Under the tray of a serving robot, two ultrasonic sensors watch for people and chair backs between tray and base. Each needs a bracket below a 15 mm square stainless tube that runs across the robot. Use the tube's axis as datum.

- The sensor's case is 50 mm wide, 20 high and 16 deep. Two M3 threads in its back are 42 mm apart, 2.5 mm above its middle. Its lead, 3 mm thick, comes out of the back 7.8 mm below the middle.
- It must look forward and 25° down.
- It is blind for its first 250 mm. The tray's front edge is 243 mm ahead of the datum, and nothing beyond that edge may be missed.
- Screws are put in from behind.

The carrier is welded and passivated as one, and drinks run down it. The sensor weighs 16 g; the worst load is a hand that bumps it during cleaning. Two per robot, 400 a year.

The blind zone decides the shape. The sensor's face has to be at least 7 mm behind the tube's axis, so the bracket reaches backward before it turns down.

It is one strip of 3 mm stainless 304, laser-cut and bent once, which can be welded to the tube and passivated with it. The foot lies under the tube, from 12 mm ahead of its axis to the bend line 20 mm behind. A bend of 65° then leaves the leg leaning back by 25°, which aims the sensor without any adjustment. The middle of the sensor's face comes about 10 mm behind the axis, 253 mm from the tray's edge.

The bracket is 54 mm wide, 2 mm more than the case at each end. Two 3.4 mm holes, 42 mm apart, pass the M3 screws from behind. The leg ends 4 mm below the middle of the case, which leaves 2.3 mm to the lead. The foot's front corners are rounded by 3 mm for the hands that wipe there. So are the leg's two lower corners, which stand 2 mm beyond the case where the same hands pass, and would catch them if they were square.

CAD program (build123d, mm):

```python
"""Sonar bracket. From the tube's underside, 7.5 mm below its axis, with the robot's front at -y; its leg leans back, and aims the sonar ahead and down."""

import math
from build123d import *

CLEAR = {3: 3.4, 4: 4.5, 5: 5.5, 6: 6.6, 8: 9}  # clearance holes, ISO 273 medium
SHEET = 3
GUARD_DROP = 2.5
GUARD_SIZE = (50, 20, 16)
GUARD_SCREWS = 42
GUARD_DIP, GUARD_FOOT, GUARD_LEG, GUARD_AT = 25, (-12, 20), 19, 15  # degrees down; front edge and bend line, from the tube's axis; end of the leg and middle of the sensor, from the bend line


def bent(points, thickness):
    """The section of a bent sheet along its middle line; the inside radius is one thickness."""
    points = [Vector(p) for p in points]
    ways = [(b - a).normalized() for a, b in zip(points, points[1:])]
    pairs = list(zip([ways[0], *ways], [*ways, ways[-1]]))
    across = [Vector(-(a + b).Y, (a + b).X) / (1 + a.dot(b)) for a, b in pairs]
    left, right = ([p + n * (s * thickness / 2) for p, n in zip(points, across)] for s in (1, -1))
    face = Face(Wire.make_polygon([*right, *left[::-1]]))
    for k, (a, b) in enumerate(pairs[1:-1], 1):
        inside, outside = (left[k], right[k]) if a.cross(b).Z > 0 else (right[k], left[k])
        for corner, radius in ((inside, thickness), (outside, 2 * thickness)):
            face = face.fillet_2d(radius, [face.vertices().sort_by_distance(corner)[0]])
    return face


def sin(degrees):
    return math.sin(math.radians(degrees))


def cos(degrees):
    return math.cos(math.radians(degrees))


GUARD_PLACE = Pos(0, GUARD_FOOT[1], -SHEET / 2) * Rot(90 + GUARD_DIP, 0, 0) * Pos(0, -GUARD_AT, SHEET / 2)  # on the bracket

front, knee = GUARD_FOOT
with BuildPart() as bracket:
    with BuildSketch(Plane.YZ):
        add(bent([(front, -SHEET / 2), (knee, -SHEET / 2), (knee + GUARD_LEG * sin(GUARD_DIP), -SHEET / 2 - GUARD_LEG * cos(GUARD_DIP))], SHEET))
    extrude(amount=GUARD_SIZE[0] / 2 + 2, both=True)
    fillet(bracket.edges().filter_by(Axis.Z).group_by(Axis.Y)[0], 3)
    fillet(bracket.edges().filter_by(GUARD_PLACE.z_axis), 3)  # the leg's lower corners
    with Locations(GUARD_PLACE * Pos(0, GUARD_DROP, 0)), GridLocations(GUARD_SCREWS, 0, 2, 1):
        Cylinder(CLEAR[3] / 2, 3 * SHEET, mode=Mode.SUBTRACT)

result = bracket.part
```
